Service staff take the connector panel off the back of the robot's box to reach plugs and backup cells. Its joint has to seal again each time, against dust and hose water.

The panel is a steel plate 360 mm wide and 431 mm high with 6 mm corners. It closes against a flat steel frame whose opening is 296 × 367 mm with 10 mm corners. With the panel's lower edge as datum, the opening begins at 32 mm.

Ten M6 screws hold it, set with thread lock in threads that run through the frame into the box. Eight are at ±168 mm from the middle, at heights 14, 149, 283 and 418; two are on the middle line, at 14 and 418. Each passes through a washer, 12 mm across and 1.6 mm thick, which lies between panel and frame as a stop. Temperature 0 to 45 °C, no oil. Yearly need: 30.

A joint that is opened often should not depend on how hard each screw is pulled. The stop washers settle that: between faces 1.6 mm apart, a 2 mm sheet is always squeezed by 0.4 mm, or a fifth.

The gasket is one closed frame without a splice. Outside it follows the panel, 360 × 431 mm; inside it follows the opening, 296 × 367 mm. The band is 32 mm wide all round, enough for the screws to pass through the rubber and still have a seal on both sides of them.

Ten holes of 14 mm give each washer 1 mm of room. At least 5 mm of rubber remains outside them and 11 mm inside, so water that follows a screw does not get past the rubber. It could still follow the thread through the frame into the box. Only thread lock closes that way, so the screws must be cleaned and given fresh thread lock each time the panel goes back on.

The material is soft closed-cell EPDM, for water and weather. Solid rubber would have to flow sideways, which a band so wide and thin hardly allows: ten M6 screws pull about 90 kN, or 2 MPa over its 450 cm², and a fifth of squeeze would take several times that. The faces would never reach the washers. The soft cellular sheet needs less than 0.1 MPa, or 4.5 kN in all. I cut it by laser from sheet, as 30 a year don't repay a cutting die of this size.

CAD program (build123d, mm):

```python
"""Panel gasket. x = 0 is its middle, y points up, and y = 0 lies 14 below the panel's lower edge."""

from collections import namedtuple
from functools import cache
from math import acos, atan2, cos, hypot, pi, sin
from types import SimpleNamespace as Sizes
from build123d import *

WASHER = {6: (6.4, 12), 8: (8.4, 16)}  # ISO 7089
BOX = Sizes(rear=-847, step_x=-685, step_z=364, top=455, bottom=4, half=190, sheet=4, frame_x=-812, frame=6, gasket=2, panel=6, breather_x=-768, brushed=0.3)
PANEL_SCREWS = [(y, z) for y in (-168, 168) for z in (28, 163, 297, 432)] + [(0, 28), (0, 432)]
Eye = namedtuple("Eye", "x y r")  # a full round in an outline; the other entries are corners with their radius


def tangents(circles):
    """For each circle of an outline, the direction of the outward normal of the straight that leaves it."""
    pairs = zip(circles, circles[1:] + circles[:1])
    return [atan2(b[1] - a[1], b[0] - a[0]) - acos((a[2] - b[2]) / hypot(b[0] - a[0], b[1] - a[1])) for a, b in pairs]


def rounds(outline):
    """The circles that an anticlockwise outline runs round; hollow corners have a negative radius."""
    normals, circles = tangents([c if isinstance(c, Eye) else (c[0], c[1], 0) for c in outline]), []
    for corner, before, after in zip(outline, normals[-1:] + normals, normals):
        if isinstance(corner, Eye):
            circles.append(tuple(corner))
        else:
            r = corner[2] if sin(after - before) > 0 else -corner[2]
            inset = r / (1 + cos(after - before))
            circles.append((corner[0] - inset * (cos(before) + cos(after)), corner[1] - inset * (sin(before) + sin(after)), r))
    return circles


def contour(outline, grow=0):
    """The wire of an outline, moved outward by grow."""
    if len(outline) == 1:
        return Wire([Edge.make_circle(outline[0].r + grow, Plane(outline[0][:2]))])
    circles, edges = rounds(outline), []
    normals = tangents(circles)

    def point(circle, angle):
        return circle[0] + (circle[2] + grow) * cos(angle), circle[1] + (circle[2] + grow) * sin(angle)

    for circle, following, before, after in zip(circles, circles[1:] + circles[:1], normals[-1:] + normals, normals):
        sweep = (after - before) % (2 * pi) - (2 * pi if circle[2] < 0 else 0)
        if circle[2] + grow:
            edges.append(Edge.make_three_point_arc(point(circle, before), point(circle, before + sweep / 2), point(circle, after)))
        edges.append(Edge.make_line(point(circle, after), point(following, after)))
    return Wire(edges)


def oblong(x0, x1, y0, y1, r):
    return [(x0, y0, r), (x1, y0, r), (x1, y1, r), (x0, y1, r)]


BOX_INNER_HALF = BOX.half - BOX.sheet


def panel_outline(inset, r):
    return oblong(-BOX_INNER_HALF + inset, BOX_INNER_HALF - inset, BOX.bottom + BOX.sheet + inset, BOX.top - BOX.sheet - inset, r)


@cache
def make_panel_gasket():
    with BuildPart() as gasket:
        with BuildSketch():
            add(Face(contour(panel_outline(6, 6))))
            add(Face(contour(panel_outline(38, 10))), mode=Mode.SUBTRACT)
            with Locations(*PANEL_SCREWS):
                Circle(WASHER[6][1] / 2 + 1, mode=Mode.SUBTRACT)
        extrude(amount=BOX.gasket)
    return gasket.part


result = make_panel_gasket()
```
